- Job: the left leg of an 88 g dancing figure. A crank swings it from upright to about 14° outward, up to 120 times a minute.
- Datum: the hip axis, which runs fore and aft, at mid-length. The table is 29 mm below.
- Hip post: 4.5 mm across at 11.2 mm in front, tapering to 4.03 at 11.2 behind. Shoulders stand 11.35 mm in front and behind; the front one reaches 3.6 mm up and to each side of the axis, and 4.1 down.
- Crank: acetal, 5.8 mm across, from 8.9 to 12.6 mm in front. Its shaft is 8 mm inward and 7.3 above; throw 1 mm. The leg is upright with the crank at the top.
- The other hip, 6.6 mm across, is 16 mm inward. Nothing may rise above 13.8 mm.
- Gearbox: above and inward, 8.45 mm to front and rear. It comes within 3.6 mm of the hip axis.
- Body opening 5 mm below: 12.4 to front and rear, 5.5 inward, 7.5 outward. Foot: at most 8 inward.
- Loads: 10 N sideways, 27.5 mm below the axis; 50 N standing.
- 100,000 a year.

One ABS moulding combines hip bearing, lever and foot. The mould opens sideways, with slides for the hip.

The hip is a barrel 6.6 mm across and 22.4 long. Its bore tapers with the post and is 0.15 mm wider. From its front end a 3 mm thick yoke reaches inward round the crank. The slot is 5.95 mm wide and closed, so the crank drives the leg both ways. It is tilted 7° to lie level in mid-swing, and the throw then gives 14.4°.

The crank works 6.6 to 9.3 mm along the slot, so a push on the foot puts up to 275 / 6.6 = 42 N on it. The yoke's nose has a radius of 4.4 mm. That leaves only about 1 mm of wall round the slot, but it clears the other hip by 0.8 mm at full swing.

Two pockets from the inner side leave 1.8 mm of outer skin above the foot and a rib at the knee. The sole's inner part is a rocker of 10 mm radius, on which the tilted foot rolls.

CAD program (build123d, mm):

```python
"""Left leg."""

import math
from bisect import bisect
from functools import cache
from itertools import accumulate
from build123d import *

def sin(degrees):
    return math.sin(math.radians(degrees))


def cos(degrees):
    return math.cos(math.radians(degrees))


def tan(degrees):
    return math.tan(math.radians(degrees))


DRAFT, FINE_DRAFT = 1, 0.6  # walls; posts, bores and ribs
LEAD_IN = 0.3
SIDES = (1, -1)
HIP_X, HIP_Z = 8, 29
HUB_D = 6.6
HUB_Y = 11.2
HUB_PLAY = 0.15
POST_D = 4.5
LEG_ROWS = [(-0.2, -14.3, 13.3, 5.9, 3.4), (0.4, -15.3, 14.3, 6.8, 3.4), (1.1, -15.6, 14.6, 7.1, 3.4), (2.2, -15.4, 14.2, 7, 3.4),
            (3.3, -14.8, 13.3, 6.6, 3.4), (4.3, -13.7, 12.2, 6, 3.5), (5.1, -12.2, 11.3, 5.5, 3.7), (5.6, -10.5, 10.8, 5.2, 4),
            (6.1, -9.3, 10.5, 5, 4.3), (7, -8.6, 9.9, 5, 4.5), (8.2, -8.8, 9.2, 5, 4.5), (9.5, -9.4, 8.4, 5, 4.5),
            (14.2, -11.8, 5.7, 5, 4.5), (15.7, -12.5, 4.9, 5, 4.5), (17, -12.8, 4.5, 5, 4.5), (18.3, -12.5, 5, 5, 4.5),
            (19.6, -12, 6.1, 5, 4.5), (23.5, -10.5, 9.3, 5, 4.5), (25, -10, 10, 4.8, 4.5), (27, -9.5, 10.2, 3.8, 4.5), (28.8, -9.2, 10.2, 2.7, 4.5)]
LEG_POCKETS = [[(-9.2, 17.8), (2.8, 17.8), (7.6, 24.8), (-6.7, 24.8)], [(-9.4, 16.4), (-5.2, 7.4), (-7.5, 2.2), (11.1, 2.2), (2.6, 16.4)]]
LEG_POCKET_FLOOR, SOLE_FLAT, SOLE_R = 3.2, 2.5, 10
POCKET_R, POCKET_FLOOR_R = 0.7, 0.65  # the pockets' corners, and round their floors
YOKE_Y, YOKE_T, YOKE_TOP, YOKE_END, YOKE_R, YOKE_LEAN, YOKE_RELIEF_D = 10.7, 3, 13.2, 8.5, 4.4, 143, 8.2  # the yoke clears the other hip with all play open
SLOT_NEAR, SLOT_FAR, SLOT_PLAY = 6.3, 9.6, 0.15  # centres of the slot's ends, along it from the hip; the crank runs from 6.6 to 9.3
SLOT_TILT = 7  # the slots lie level in mid-swing, so both legs keep step, the stance keeps its width and the feet hardly crawl
CRANK_Z = 36.3
THROW = 1
CRANK_D = 5.8
SLOT_H = (CRANK_Z - HIP_Z) * cos(SLOT_TILT) - HIP_X * sin(SLOT_TILT) + THROW


def across(y):
    """The sketch plane at y, with x and z as its axes; a positive extrusion runs forward."""
    return Plane.XZ.offset(-y)


def pins(places, d, y0, y1, draft=0):
    """Round pins along y at the places (x, z): d across at y0, narrowing by the draft on the way to y1."""
    length = abs(y1 - y0)
    planes = [Plane((x, y0, z), z_dir=(0, y1 - y0, 0)) for x, z in places]
    if draft:
        return [Solid.make_cone(d / 2, d / 2 - length * tan(draft), length, plane) for plane in planes]
    return [Solid.make_cylinder(d / 2, length, plane) for plane in planes]


def mouths(places, d, y, way, size=LEAD_IN):
    """Lead-in cones for holes of diameter d that open at y and run the given way."""
    return pins(places, d + 2 * size, y, y + way * 1.5 * size, 45)


def even(rows, count):
    """Rows at even steps, on smooth curves that pass through the given ones and never overshoot them."""
    steps = [math.dist(a[:4], b[:4]) for a, b in zip(rows, rows[1:])]
    rates = [[(v - u) / h for u, v in zip(a, b)] for a, b, h in zip(rows, rows[1:], steps)]
    slopes = [rates[0], *([2 * p * q / (p + q) if p * q > 0 else 0 for p, q in zip(a, b)] for a, b in zip(rates, rates[1:])), rates[-1]]
    out = []
    for i in range(count):
        s, k = i * sum(steps) / (count - 1), 0
        while k < len(steps) - 1 and s > steps[k]:
            s, k = s - steps[k], k + 1
        t, h = s / steps[k], steps[k]
        out.append([(1 + 2 * t) * (1 - t) ** 2 * a + t * (1 - t) ** 2 * h * p + t * t * (3 - 2 * t) * b + t * t * (t - 1) * h * q
                    for a, b, p, q in zip(rows[k], rows[k + 1], slopes[k], slopes[k + 1])])
    return out


def post_d(y):
    return POST_D - 2 * (y + HUB_Y) * tan(FINE_DRAFT)


def leg_section(height, front, rear, half, power):
    """A level section of the leg: a full oval whose two halves lean in from the parting at x = 0."""
    y, long, lean = (front + rear) / 2, (rear - front) / 2, half * tan(2)
    turns = [k * 180 / 400 for k in range(401)]
    rise = [sin(t) ** (2 / power) if 0 < t < 180 else 0 for t in turns]
    edges = []
    for side in SIDES:
        fine = [Vector(side * half * r, y + (long - lean * r) * math.copysign(abs(cos(t)) ** (2 / power), cos(t)), height - HIP_Z) for t, r in zip(turns, rise)]
        run = [0, *accumulate((b - a).length for a, b in zip(fine, fine[1:]))]
        spots = [(bisect(run, s := run[-1] * k / 16) - 1, s) for k in range(1, 16)]
        points = [fine[0], *(fine[i] + (fine[i + 1] - fine[i]) * ((s - run[i]) / (run[i + 1] - run[i])) for i, s in spots), fine[-1]]
        ends = [Vector(way * side * half, -lean, 0).normalized() * (run[-1] / 16) for way in SIDES]
        edges.append(Edge.make_spline(points, ends, parameters=list(range(17)), scale=False))
    return Wire(edges)


def leg_pockets(more=0):
    """The pockets that core a left leg out above and below the knee, or bodies that much larger."""
    with BuildPart() as pockets:
        for corners in LEG_POCKETS:
            with BuildSketch(Plane.YZ.offset(LEG_POCKET_FLOOR + more)) as outline:
                Polygon(*[(y, height - HIP_Z) for y, height in corners], align=None)
                fillet(outline.vertices(), POCKET_R)
                if more:
                    offset(amount=more)
            extrude(amount=-12, taper=-FINE_DRAFT)
        fillet(pockets.edges().group_by(Axis.X)[-1], POCKET_FLOOR_R + more)
    return pockets.part


@cache
def leg_body():
    """A left leg without its yoke: bent knee, long foot with a rocker on the inner half of its sole, pockets from the inner side."""
    with BuildPart() as leg:
        add(Solid.make_loft([leg_section(*row) for row in even(LEG_ROWS, 44)]))
        sole, wide = -HIP_Z, 9
        with BuildSketch(Plane.XZ):
            with BuildLine():
                rocker = (-SOLE_FLAT - SOLE_R * sin(35), sole + SOLE_R * (1 - cos(35)) + wide * tan(FINE_DRAFT))
                Polyline(rocker, (rocker[0], sole - 1), (wide, sole - 1), (wide, sole + wide * tan(FINE_DRAFT)), (0, sole), (-SOLE_FLAT, sole + SOLE_FLAT * tan(FINE_DRAFT)))
                TangentArc((-SOLE_FLAT, sole + SOLE_FLAT * tan(FINE_DRAFT)), rocker, tangent=(-1, tan(FINE_DRAFT)))
            make_face()
        extrude(amount=20, both=True, mode=Mode.SUBTRACT)
        add(leg_pockets(), mode=Mode.SUBTRACT)
        add(pins([(0, 0)], HUB_D, -HUB_Y, HUB_Y))
    return leg.part


def yoke_slot(way):
    """The slot of a left leg's yoke, in front (-1) or behind (1); it widens to the outer face."""
    with BuildPart() as slot:
        with BuildSketch(across(way * (YOKE_Y - YOKE_T / 2))):
            with Locations(Rot(0, 0, -SLOT_TILT) * Pos(-(SLOT_NEAR + SLOT_FAR) / 2, SLOT_H)):
                SlotCenterToCenter(SLOT_FAR - SLOT_NEAR, CRANK_D + SLOT_PLAY)
        extrude(amount=-way * (YOKE_T + 2), taper=-FINE_DRAFT)
    return slot.part


def yoke_relief(way, more=0):
    """The yoke makes way here for the torso's boss at the hub's end."""
    return pins([(0, 0)], YOKE_RELIEF_D + 2 * more, way * HUB_Y, way * (HUB_Y + 2), -10)[0]


def yoke(way):
    """The closed lever that reaches inward from the hub; a crank runs in its slot."""
    top, end = YOKE_TOP, YOKE_END
    reach, y = end + YOKE_R, way * YOKE_Y
    with BuildPart() as part:
        with BuildSketch(across(y)):
            with BuildLine():
                nose = [(-end - YOKE_R * sin(a), top - YOKE_R + YOKE_R * cos(a)) for a in (DRAFT, 90, YOKE_LEAN)]
                ThreePointArc(*nose)
                Polyline(nose[2], (-2, -2), (2.2, 1), (1.8, top - 2), (0, top + end * tan(DRAFT)), nose[0])
            make_face()
        extrude(amount=YOKE_T, both=True)
        with BuildSketch():
            half, lean = YOKE_T / 2, (reach + 1) * tan(FINE_DRAFT)
            Polygon((0, y - half), (reach + 1, y - half + lean), (reach + 1, y + half - lean), (0, y + half), align=None)
            mirror(about=Plane.YZ)
        extrude(amount=top + 1, both=True, mode=Mode.INTERSECT)
        add([yoke_slot(way), yoke_relief(way)], mode=Mode.SUBTRACT)
    return part.part


def hip_bore():
    """It tapers as the post does."""
    front, rear = post_d(-HUB_Y) + HUB_PLAY, post_d(HUB_Y) + HUB_PLAY
    return pins([(0, 0)], front, -HUB_Y, HUB_Y, FINE_DRAFT) + mouths([(0, 0)], front, -HUB_Y, 1)


@cache
def make_left_leg():
    with BuildPart() as leg:
        add(leg_body())
        add(yoke(-1))
        add(hip_bore(), mode=Mode.SUBTRACT)
    return leg.part


result = make_left_leg()
```
